- Job: frames a touch display in an instrument's sloping face, centres it and keeps drips out.
- Datum: centre of the housing's opening, in the plane of its outer face; z outward, y up the slope, mm.
- Housing opening: 134 x 107, R12 at z 0, widening inward at 27° through a 2.8 wall.
- Display glass: 128 x 100 x 2, front face at z -5.5. Visible area to leave free: 117 x 88.
- A foam seal, 3 thick when free, lies on the glass and needs about a third of squeeze.
- Steel bracket behind the display: face at z -13.5, with free landings 9.5 wide beside the glass at x ±65, y -31.2 and 14.8.
- Load: 20 N push anywhere on the frame.
- Splashes of dilute acid and alkali, 5 to 40 °C.
- 1,500 a year.

The opening widens inward, so the bezel goes in from behind and its tapered edge follows the opening with a 0.15 mm gap all round. Adhesive fills that gap and seals it.

A bond alone would have to carry every push. Four legs, 7 x 1.6 mm, therefore run back 10 mm from the frame's rear face and stand on the bracket's landings. They also fix the foam's room at 2 mm, a third less than its free 3 mm.

Low fences round the glass leave 0.2 mm a side and overlap its edge by 1.8 mm, enough to centre it without gripping it. The front slopes down to a 1 mm lip at the 117 x 88 mm window, so a finger reaches the edge of the picture.

PC-ABS is moulded in one shot with fences and legs, which taper by 1° to leave the mould. The parting line lies at the widest edge, and the gate is on a side that the housing hides.

CAD program (CadQuery, mm):

```python
"""Screen bezel."""

import math
import cadquery as cq


def cos(degrees):
    return math.cos(math.radians(degrees))


def tan(degrees):
    return math.tan(math.radians(degrees))


def both_sides(x, y):
    return [(-x, y), (x, y)]


wall = 2.8
bezel_size, bezel_r, bezel_taper = (134, 107), 12, 27
window_size, bezel_t = (117, 88), 3.5
bond_line, bezel_leg = 0.15, 7  # acrylic adhesive fills the bezel's taper all round, and four legs stand on the display bracket
glass_size = (128, 100)
display_t = 8
gasket_gap = 2
display_back = -(bezel_t + gasket_gap + display_t)
ear_bends = (-22, 24)
ear_root = 14
ear_gap = 4.5


def rounded_rectangle(size, r, z=0.0, grow=0.0):
    sketch = cq.Sketch().rect(size[0] + 2 * grow, size[1] + 2 * grow).vertices().fillet(r + grow)
    return sketch.moved(cq.Location(cq.Vector(0, 0, z)))


gap, fence_x = bond_line / cos(bezel_taper), glass_size[0] / 2 + 1

bezel = cq.Workplane("XY").placeSketch(
    *[rounded_rectangle(bezel_size, bezel_r, -down, down * tan(bezel_taper) - gap) for down in (0, wall)]
).loft(ruled=True)
rim = (
    cq.Workplane("XY")
    .placeSketch(rounded_rectangle(bezel_size, bezel_r, -wall, wall * tan(bezel_taper) - gap))
    .extrude(-(bezel_t - wall))
)

# fences that centre the display
back = cq.Workplane("XY", origin=(0, 0, -bezel_t))
side_fences = back.pushPoints(both_sides(fence_x, 0)).rect(1.6, 76).extrude(-gasket_gap - 1.8, taper=1)
end_fences = (
    cq.Workplane("XY", origin=(0, 0, -bezel_t))
    .pushPoints([(0, glass_size[1] / 2 + 1), (0, -glass_size[1] / 2 - 1)])
    .rect(96, 1.6)
    .extrude(-gasket_gap - 1.8, taper=1)
)

# legs, which set the gasket's squeeze and carry a push on the bezel
legs = (
    cq.Workplane("XY", origin=(0, 0, -bezel_t))
    .pushPoints([at for knee in ear_bends for at in both_sides(fence_x, knee - (ear_root + ear_gap) / 2)])
    .rect(1.6, bezel_leg)
    .extrude(display_back + bezel_t, taper=1)
)

window_slope = (
    cq.Workplane("XY")
    .placeSketch(
        rounded_rectangle(bezel_size, bezel_r, 0, -1.2),
        rounded_rectangle(window_size, 3, 1 - bezel_t),
    )
    .loft(ruled=True)
)
window = cq.Workplane("XY").placeSketch(rounded_rectangle(window_size, 3)).extrude(-bezel_t)

result = (
    bezel.union(rim)
    .union(side_fences)
    .union(end_fences)
    .union(legs)
    .cut(window_slope)
    .cut(window)
)
```
